Site electricians connect a 10 kV cable to each phase of a dry-type transformer. The terminal needs a flat face for the cable's lug. Heights are from the axis of the insulator's bolt.

- An M10 bolt holds the terminal to the end of an epoxy insulator, 55 mm in diameter.
- The coil's lead, a copper rod, ends in a flat 31.4 mm wide and 6.4 mm thick. The flat runs from −60 to +28 mm, lies on the terminal's outer side and is clamped by the same bolt.
- Cable lug: M12, hole 13 mm, 16 mm from hole to end. It must lie flat, clear of the lead.
- Current: 57.7 A, 69 A in peaks, and 960 A for 2 s in a fault.
- Indoor air; the joint is retightened at the yearly service.
- 900 needed each year.

The lead's flat stops too low for a cable lug, so a separate copper plate lies behind it and carries on upward.

The lug's hole sits 45 mm above the insulator's bolt. The lead ends at 28 mm and the lug reaches 16 mm below its hole, which leaves 1 mm between them. Another 16 mm above the hole ends the plate at 61 mm.

Downward it runs to −54 mm. That gives a lap of 82 mm with the lead, which is brazed, so the current does not depend on the bolt's pressure.

The plate is 32 mm wide, to match the lead's flat, and 4.76 mm thick. Beside the 13 mm hole, 57.7 A / (19 × 4.76 mm²) is only 0.64 A/mm², so the terminal adds hardly any heat.

It is a flat outline with an 11 mm and a 13 mm hole, cut by laser in one go without tooling. Tin, put on after brazing, keeps the lug's contact face from oxidising.

The model, in FreeCAD:

```python
"""HV pad. About the standoff's bolt; the upper hole takes a cable lug M12."""

import FreeCAD as App
import Part
from FreeCAD import Vector

CLEAR = {4: 4.5, 6: 6.6, 8: 9, 10: 11, 12: 13.5, 16: 18}
STANDOFF_Z = 1234
HV_PAD_W, HV_PAD_T, HV_PAD_R, HV_PAD_Z, HV_HOLE_D = 32, 4.76, 3, (1180, 1295), 13  # lug M12

low, high = (z - STANDOFF_Z for z in HV_PAD_Z)

pad = Part.makeBox(HV_PAD_W, high - low, HV_PAD_T, Vector(-HV_PAD_W / 2, low, 0))
corners = [e for e in pad.Edges if e.BoundBox.ZLength > HV_PAD_T / 2]
pad = pad.makeFillet(HV_PAD_R, corners)

bolt_hole = Part.makeCylinder(CLEAR[10] / 2, HV_PAD_T + 2, Vector(0, 0, -1))
lug_hole = Part.makeCylinder(HV_HOLE_D / 2, HV_PAD_T + 2, Vector(0, high - HV_PAD_W / 2, -1))

result = pad.cut([bolt_hole, lug_hole])
Part.show(result)
```
